Job: carry the propeller of a toy quadcopter on its steel rotor shaft, and pass on 5 mN m at 5,500 rpm.

Heights are from the flange of the upper bronze bush, 4.5 mm across, with the rotor in the middle of its 0.3 mm end float.

- The shaft's knurled end has crests of 1.95 mm and a mean diameter of 1.8 mm. It ends at 5.65 mm and must bottom in you. Your lower face stands at 0.15 mm and touches the flange when the rotor isn't lifting.
- The propeller's sleeve begins at 1.75 mm. Its hole is 4.7 mm round with two flats 3.9 mm apart at this mouth, and narrows upward by 0.6° a side, to 4.49 and 3.69 mm at the top. Its floor, 1.2 mm thick, rests on you at 12.0 mm and is held by a 1.7 x 5 mm tapping screw.
- After you are fitted, the craft's upper shell comes down over you through a 6.4 mm hole.

Yearly need: 400,000.

This piece grips a knurl, takes a thread and now and then rubs on bronze. Acetal does all three, and it moulds accurately.

The stem is 4.6 mm across at its foot, with flats 3.8 mm apart, and narrows by the same 0.6° a side as the propeller's hole, so it stays 0.05 mm a side inside it. About 10 mm of flat is engaged, so 5 mN m presses on it only lightly. The screw just holds the propeller down.

Two blind bores meet the two jobs. The lower one is 1.76 mm and 5.5 mm deep, so the knurl bites and the shaft's end sets the height. The upper one is a 1.35 mm pilot, 4.8 mm deep, for the 3.8 mm of screw that reaches it. Between them 1.55 mm stays solid, and round the knurl the wall is about 1 mm at the flats.

A 5.6 mm collar at the foot covers the bush's flange and still passes the 6.4 mm hole. The gate is on the collar's rim, because a gate mark on the lower face would rub on the bush.

The model, in build123d:

```python
"""Propeller adapter, with z = 0 at its lower face, 0.15 above the bush's flange.

TOWER_FOOT, TOWER_TOP, GEAR_HUB_TOP, ADAPTER_Z and ADAPTER_TOP are heights from the seam of the craft's shells, 10.5 below that flange.
"""

from math import radians, tan
from build123d import *

DRAFT, RIB_DRAFT = 1, 0.6
LEAD_IN = 0.3
UPPER = 1
PILOT_D = 1.35
SHORT_SCREW_L = 5
TOWER_FOOT = -2.7
TOWER_TOP = 10
BUSH_FLANGE = 0.5
SHAFT_L = 25
KNURL_D = 1.8
KNURL_SEAT = KNURL_D - 0.04
END_FLOAT = 0.3  # what is left when the shaft has bottomed in the gear and in the adapter
GEAR_HUB_TOP = TOWER_FOOT - BUSH_FLANGE - END_FLOAT / 2
ADAPTER_Z, ADAPTER_TOP = TOWER_TOP + BUSH_FLANGE + END_FLOAT / 2, 22.5
SHAFT_SEAT_L = (SHAFT_L - ADAPTER_Z + GEAR_HUB_TOP) / 2
ADAPTER_D, ADAPTER_FLATS, COLLAR_D, COLLAR_L = 4.6, 3.8, 5.6, 1.4
HUB_FLOOR = 1.2
ABOVE = (Align.CENTER, Align.CENTER, Align.MIN)


def posts(points, d, tip, root, draft=DRAFT, mode=Mode.ADD, plane=Plane.XY):
    """Round bosses or holes of diameter d at the height tip, which widen toward root by their draft."""
    height = abs(tip - root)
    radii = (d / 2 + height * tan(radians(draft)), d / 2)
    with Locations(*[plane.location * Pos(x, y, min(tip, root)) for x, y in points]):
        if draft:
            Cone(*(radii if root < tip else radii[::-1]), height, align=ABOVE, mode=mode)
        else:
            Cylinder(d / 2, height, align=ABOVE, mode=mode)


def turned(profile, axis=Axis.Z, mode=Mode.ADD):
    """Revolves a polygon given in the XZ plane."""
    with BuildSketch(Plane.XZ) as section:
        with BuildLine():
            Polyline(profile, close=True)
        make_face()
    revolve(section.sketch, axis, mode=mode)


def knurl_seat(mouth, way):
    """A blind bore with a lead-in, on whose floor the rotor shaft bottoms."""
    r = KNURL_SEAT / 2
    turned([(x, mouth + way * z) for x, z in ((0, 0), (r + LEAD_IN, 0), (r, LEAD_IN), (r, SHAFT_SEAT_L), (0, SHAFT_SEAT_L))], mode=Mode.SUBTRACT)


def two_flats(grow=0):
    with BuildSketch() as section:
        Circle(ADAPTER_D / 2 + grow)
        Rectangle(2 * ADAPTER_D, ADAPTER_FLATS + 2 * grow, mode=Mode.INTERSECT)
    return section.sketch


height = ADAPTER_TOP - ADAPTER_Z
with BuildPart() as adapter:
    posts([(0, 0)], COLLAR_D, COLLAR_L, 0)
    with BuildSketch(Plane.XY.offset(COLLAR_L)):
        add(two_flats())
    extrude(amount=height - COLLAR_L, taper=RIB_DRAFT)
    chamfer(adapter.faces().sort_by(Axis.Z)[-1].edges(), 0.3)
    knurl_seat(0, UPPER)
    posts([(0, 0)], PILOT_D, height + HUB_FLOOR - SHORT_SCREW_L - 1, height, 0, Mode.SUBTRACT)

result = adapter.part
```
